We need the bed that guides the robot's moving table: 16.5 kg, 300 mm stroke, screw thrust up to 1070 N. Datum: underside, mid-width, middle of the rails; x rearward, z up.

- Two 15 mm rails, seats at z 62, y ±39, M4 every 60 mm over x ±180.
- Screw axis at z 35. Bearing units seat at z 10: M6 at x −267, 121, 134, y ±23.
- Motor, 60 mm square, on that axis behind x 198. Its mount seats at z 4: M5 from below at x 159, 174, y ±23. Leads leave to the left at x 212 to 240.
- Two cross members beneath, x −214 and 246: M6 at y ±45, 6 mm dowel at y 0.
- End stops: M4, y ±39, x −246, −232, 250, 264.
- Three position sensors on the trough floor: M3 at x −234, 66, 88, y 26. Their leads pass into the left leg at x −225, 75, 97, z 15, and leave it at x 75.
- Deck seals press on the sides at y ±59, z 71 to 81.
- Front panel overhead: ceiling z 79 ahead of x −234, then from x −254 sloping to 59 at x −273.

Adhesive may drip. 300 a year.

The same section is needed all along, so I extrude it in 6063-T6 and mill what must be true or must clear its neighbours. Rail seats, trough floor and their shoulders are cut in one set-up.

Each rail stands on a hollow leg 28 mm wide, with a 10 mm wall under the seat for the M4 threads. Between its supports the bed sags 162 × 460³ / (48 × 69 000 × 1.43×10⁶) = 0.003 mm.

Thin 2 mm fins rise to z 81 and give the deck seals a wall. Under the front panel they are cut away, and over the last 20 mm the legs too, since they would hit the slope. One fin has a gap for the motor leads.

The motor's underside is at z 5, so the 10 mm floor is milled to 4 mm there. The motor's 60 mm flange would have no gap to the shoulder at y −30, which could push it off the screw's axis. So that shoulder is milled back to y −30.5, down to z 4, from x 195 to the rear end, and the flange has 0.5 mm beside it. The front dowel has a round seat and the rear one a slot, which takes up the cross members' spacing.

The model, in CadQuery:

```python
"""Y bed."""

import cadquery as cq


def grid(us, vs):
    return [(u, v) for u in us for v in vs]


def pair(half, middle=0):
    return (middle - half, middle + half)


def row(count, pitch, middle=0):
    return [middle + (k - (count - 1) / 2) * pitch for k in range(count)]


def shifted(points, du=0, dv=0):
    return [(u + du, v + dv) for u, v in points]


CLEAR = {5: 5.5}
SLIP = 0.03
LEAD_IN = 0.5
FOOT_Y = 230
TRAVEL = 300
PROFILE_HALF, TROUGH_HALF, FLOOR_H, SEAT_H, FIN_H, FIN_T = 59, 31, 10, 62, 81, 2
LEG_VOID, LEG_MIDDLE = ((36, 54), (10, 52)), 45
SHOULDER_H = 2
SUPPORT_W = 60  # both supports and the motor mount lie against one milled shoulder
RAIL_Y = 39
RAIL_HOLES = row(7, 60)
RAIL_W = 15
BRIDGE_HEEL = 14
FLOATING_X = -267
FIXED_X = 110
MOTOR_X = 198
FLOATING_BOLTS, FIXED_BOLTS = grid([0], pair(23)), grid((11, 24), pair(23))
MOTOR_FLOOR = 4
MOTOR_POCKET_X = 143
MOTOR_GAP = 0.5  # between the motor's flange and the shoulder
MOUNT_SCREWS = grid((-39, -24), pair(23))
FLAG_X = -64
FLAG_L = 20
SENSOR_Y, SENSOR_EAR, SENSOR_OVER, HOME_BACK = 26, -9, FLAG_L / 2 + 1, 22
SENSOR_X = [FLAG_X - TRAVEL / 2 - SENSOR_OVER, FLAG_X + TRAVEL / 2 + SENSOR_OVER - HOME_BACK, FLAG_X + TRAVEL / 2 + SENSOR_OVER]
LEAD_H, LEAD_HOLE = FLOOR_H + 5, 7
Y_ORIGIN = (0, -16, 117)
BED_X, BED_LEGS_FROM, BED_FINS_FROM = (-273, 272), -253, -232
BED_LEAD_GAP = (212, 240)
Y_COVER_L = 508
END_BLOCK_T = 12
END_BLOCK_X = pair((Y_COVER_L - END_BLOCK_T) / 2, -Y_ORIGIN[1])


def block(x, y, z):
    """A box from three (from, to) pairs."""
    size = [b - a for a, b in (x, y, z)]
    return cq.Workplane("XY").box(*size, centered=False).translate((x[0], y[0], z[0]))


def drills(d, z, points):
    """Upright cylinders between two heights."""
    return cq.Workplane("XY", origin=(0, 0, z[0])).pushPoints(points).circle(d / 2).extrude(z[1] - z[0])


# The bed's section
shoulder = RAIL_Y + RAIL_W / 2
half = [
    (PROFILE_HALF, 0),
    (PROFILE_HALF, FIN_H),
    (PROFILE_HALF - FIN_T, FIN_H),
    (PROFILE_HALF - FIN_T, SEAT_H + SHOULDER_H),
    (shoulder, SEAT_H + SHOULDER_H),
    (shoulder, SEAT_H),
    (TROUGH_HALF, SEAT_H),
    (TROUGH_HALF, FLOOR_H),
]
support_shoulder = [
    (-SUPPORT_W / 2, FLOOR_H),
    (-SUPPORT_W / 2, FLOOR_H + SHOULDER_H),
    (-TROUGH_HALF, FLOOR_H + SHOULDER_H),
]
section = half + support_shoulder + [(-u, v) for u, v in half[-2::-1]]
leg_void = block(BED_X, *LEG_VOID).edges("|X").fillet(0.5)

body = (
    cq.Workplane("YZ", origin=(BED_X[0], 0, 0))
    .polyline(section)
    .close()
    .extrude(BED_X[1] - BED_X[0])
    .cut(leg_void)
    .cut(leg_void.mirror("XZ"))
)

# Motor pocket
body = body.cut(
    block((MOTOR_POCKET_X, BED_X[1] + 20), (-SUPPORT_W / 2, TROUGH_HALF - 0.5), (MOTOR_FLOOR, FLOOR_H))
    .edges("|Z")
    .fillet(8.5)
)
# The shoulder is milled back beside the motor; the cutter's radius ends where the flange begins
body = body.cut(
    block((MOTOR_X - 8.5, BED_X[1] + 20), (-SUPPORT_W / 2 - MOTOR_GAP, 0), (MOTOR_FLOOR, FLOOR_H + SHOULDER_H))
    .edges("|Z")
    .fillet(8.5)
)

# Rail, support, motor mount and sensor holes
rail_seat = (LEG_VOID[1][1], SEAT_H)
body = (
    body.cut(drills(4, rail_seat, grid(RAIL_HOLES, pair(RAIL_Y))))
    .cut(drills(6, (0, FLOOR_H), shifted(FLOATING_BOLTS, FLOATING_X) + shifted(FIXED_BOLTS, FIXED_X)))
    .cut(drills(CLEAR[5], (0, MOTOR_FLOOR), shifted(MOUNT_SCREWS, MOTOR_X)))
    .cut(drills(3, (0, FLOOR_H), shifted(grid(SENSOR_X, [SENSOR_Y]), SENSOR_EAR)))
)
lead_holes = (
    cq.Workplane("XZ", origin=(0, PROFILE_HALF, 0))
    .pushPoints(grid(SENSOR_X, [LEAD_H]))
    .circle(LEAD_HOLE / 2)
    .extrude(PROFILE_HALF - TROUGH_HALF)
)
body = body.cut(lead_holes)

# Legs and fins cut back at the end, and the gap for the leads
body = (
    body.cut(block((BED_X[0], BED_LEGS_FROM), pair(PROFILE_HALF), (FLOOR_H + SHOULDER_H, FIN_H)))
    .cut(block((BED_X[0], BED_FINS_FROM), pair(PROFILE_HALF), (SEAT_H + SHOULDER_H, FIN_H)))
    .cut(block(BED_LEAD_GAP, (0, PROFILE_HALF), (SEAT_H + SHOULDER_H, FIN_H)))
)

# End block screws
end_screws = [(x + dx, y) for x in END_BLOCK_X for dx in (0, -BRIDGE_HEEL) for y in pair(RAIL_Y)]
body = body.cut(drills(4, rail_seat, end_screws))

# Feet: screws, a reamed hole with its lead-in, and a slot
front, rear = pair(FOOT_Y, -Y_ORIGIN[1])
body = (
    body.cut(drills(6, (0, FLOOR_H), grid((front, rear), pair(LEG_MIDDLE))))
    .faces("<Z")
    .workplane(origin=(front, 0, 0))
    .cskHole(6 + SLIP, 6 + SLIP + 2 * LEAD_IN, 90, depth=FLOOR_H)
)
# takes up the cross members' spacing
result = body.cut(cq.Workplane("XY", origin=(rear, 0, 0)).slot2D(8, 6 + SLIP).extrude(MOTOR_FLOOR))
```
